Design the core of a figure's neck. The torso's collar ends and the head's neck begins at one joint line; take that as the datum, with heights measured from it. Both are plastic shells in front and back halves, 57 mm in diameter inside, and each half is screwed to this core:

- collar: one M3 screw in front and one behind, at −7 mm;
- head: four M3 screws at 45 degrees to the front, at +9 mm.

A steel post, 20 mm outside and 16 inside, comes up on the axis to +10 mm. The shells vary, so the core must be set up or down by 3 mm on the post and then held. On top, at +21 mm, stands a bracket with two M3 screws, 15 mm behind the axis and 9 mm to each side. A 3 mm cable rises through the post into the head. The head weighs 0.5 kg and may be pushed with 50 N. 200 a year.

Eight small threads, a close fit in the shells and a bore for the post: turned 6061-T6 gives all of these in one solid piece, with strong M3 threads.

The outside is 56.8 mm, 0.1 mm under the shells all round, so the screws pull them onto a true cylinder. It runs from −17 to +21 mm, 38 mm in all.

The bore is 20.4 mm and 30 mm deep. The post fills 27 mm of it in the middle setting, which leaves 3 mm above for lowering the core. Above that a 14 mm hole passes the cable.

Two M6 set screws from one side, 7 and 20 mm above the lower end, hold the height. With the core raised by 3 mm the post still reaches 24 mm, so the upper screw still bears on it. The lower screw lies 10 mm below the joint line, behind the collar. So the collar's halves are first tried on dry and the upper screw, 3 mm above the line, is tightened; then the halves come off and the lower screw is tightened before they are closed for good.

The M3 threads are 8 mm deep, six of them in a wall of 18 mm. All are drilled and tapped in a jig, as these six must meet holes in four separate shells.

The model, in build123d:

```python
"""Neck spigot, the core of the neck. z = 0 is its lower end, 17 mm below the joint line; the front faces -y.
The four-figure heights are measured from the floor, with the joint line at 1355."""

import math
from build123d import *

LOW = (Align.CENTER, Align.CENTER, Align.MIN)
CUT = Mode.SUBTRACT
UP = (0, 0, 1)
WALL = 2.5
NECK_R = 31
TUBE_D = 20
NECK_POST_TOP, SPIGOT_Z, SPIGOT_TOP, SPIGOT_SET_Z, COLLAR_SCREW_Z, HEAD_SCREW_Z = 1365, 1338, 1376, (1345, 1358), 1348, 1364
SPIGOT_SETTING = 3  # the spigot is set so far up or down on its post, to meet the torso's collar
EYE_FOOT_HOLES = [(-9, 15), (9, 15)]


def half_section(points):
    """The half section of a turned piece, from (radius, z) corners."""
    return Face(Wire.make_polygon([(r, 0, z) for r, z in points]))


def facing(point, way):
    """A place at point whose z points that way."""
    way = Vector(way).normalized()
    return Location(Plane(point, x_dir=(1, 0, 0) if abs(way.Z) > 0.99 else Vector(UP).cross(way), z_dir=way))


def polar(radius, count, start=0):
    return [(radius * math.cos(a), radius * math.sin(a)) for a in (math.radians(start + 360 * k / count) for k in range(count))]


COLLAR_SCREWS = [facing((0, s * NECK_R, COLLAR_SCREW_Z), (0, s, 0)) for s in (-1, 1)]
HEAD_SCREWS = [facing((x, y, HEAD_SCREW_Z), (x, y, 0)) for x, y in polar(NECK_R, 4, 225)]  # two in the face, then two in the back


def solid_of(outline):
    return half_section([(0, outline[0][1]), *outline, (0, outline[-1][1])])


def tapped(d, pitch, depth):
    """A blind tapped hole that goes down from z = 0, with the drill's run-on."""
    core = (d - pitch) / 2
    return Solid.revolve(solid_of([(core, -depth - 3 * pitch), (core, -depth), (d / 2, -depth), (d / 2, 0)]), 360, Axis.Z)


SPIGOT_R, SPIGOT_L, SPIGOT_TAP = NECK_R - WALL - 0.1, SPIGOT_TOP - SPIGOT_Z, 8
NECK_SPIGOT = [(SPIGOT_R - 0.5, 0), (SPIGOT_R, 0.5), (SPIGOT_R, SPIGOT_L - 1), (SPIGOT_R - 1, SPIGOT_L)]
SPIGOT_DEPTH = NECK_POST_TOP - SPIGOT_Z + SPIGOT_SETTING
SPIGOT_BORE = [(TUBE_D / 2 + 0.9, 0), (TUBE_D / 2 + 0.2, 0.7), (TUBE_D / 2 + 0.2, SPIGOT_DEPTH), (7, SPIGOT_DEPTH), (7, SPIGOT_L)]
SPIGOT_TAPS = [Pos(0, 0, -SPIGOT_Z) * p * Pos(0, 0, SPIGOT_R - NECK_R) for p in COLLAR_SCREWS + HEAD_SCREWS] + [Pos(x, y, SPIGOT_L) for x, y in EYE_FOOT_HOLES]

with BuildPart() as spigot:
    revolve(half_section(NECK_SPIGOT + SPIGOT_BORE[::-1]), Axis.Z)
    with Locations(*[p * Pos(0, 0, 0.5) for p in SPIGOT_TAPS]):
        add(tapped(3, 0.5, SPIGOT_TAP + 0.5), mode=CUT)
    with Locations(*[facing((0, 0, z - SPIGOT_Z), (1, 0, 0)) for z in SPIGOT_SET_Z]):
        Cylinder(3, NECK_R, align=LOW, mode=CUT)

result = spigot.part
```
